- Carries one wheel of a rolling pallet in a laser cutting machine.
- Wheel bearing: 6204, 20 x 47 x 14 mm, already pressed into its wheel. Datum: the bearing's middle plane.
- The pallet's side is a mild steel tube, 50 mm wide with 6 mm walls. Its outer face is 25 mm inboard of the datum, with a 22 mm hole straight through both walls.
- A drive chain runs 22 mm outboard of the datum.
- Load: 1,020 kg on eight wheels; on an uneven track four may carry it all, so 2.5 kN.
- Fitters must be able to change a wheel with hand tools.
- 2,400 a year.

The wheel hangs beside the tube, so the axle bends most at the tube's face: 2,500 N x 25 mm = 62.5 N m. The 21.9 mm shank there has a section modulus of 1,031 mm³ and sees 61 MPa. It passes through both walls, so the tube holds it as a couple over 50 mm and not by one thin wall.

S355 is strong enough and welds readily to the tube; C45 would need preheating. The part is turned from bar, with seat, shoulder and groove in one chucking so that they run true.

A 28 mm collar fills the space between tube and bearing and gives the inner ring its shoulder. The seat is 19.99 mm, so the bearing slides on by hand. A circlip in a 19 mm groove holds it, so once the pallet is lifted off its track, circlip pliers are enough to change a wheel. The axle ends 11 mm outboard, half-way to the chain.

The model, in build123d:

```python
"""Stub axle."""

from build123d import *

PALLET_TUBE = (50, 80, 6, 9)
BALL_X = 780
TRACK_X = 830
AXLE_SEAT = 19.99


def outline(points):
    """A closed sketch through (u, v) or (u, v, corner radius)."""
    with BuildSketch() as sketch:
        Polygon(*[p[:2] for p in points], align=None)
        for u, v, radius in (p for p in points if len(p) > 2 and p[2]):
            fillet(sketch.vertices().sort_by_distance((u, v, 0))[0], radius)
    return sketch.sketch


def turned(profile, mode=Mode.ADD):
    """Revolves (radius, z) about the z axis."""
    revolve(Plane.XZ * outline(profile), axis=Axis.Z, mode=mode)


def pin_profile(d, collar, shank):
    """Seat for a 6204 bearing about z = 0, with a DIN 471 groove, a collar and a shank that is welded in."""
    back, seat = -collar - shank, d / 2
    return [(0, back), (10.45, back), (10.95, back + 0.5), (10.95, -collar), (14, -collar), (14, -7), (seat, -7), (seat, 7), (9.5, 7), (9.5, 8.3), (seat, 8.3), (seat, 10.3), (9.3, 11), (0, 11)]


STUB_AXLE = pin_profile(AXLE_SEAT, TRACK_X - BALL_X - PALLET_TUBE[0] / 2, PALLET_TUBE[0])

with BuildPart() as axle:
    turned(STUB_AXLE)

result = axle.part
```
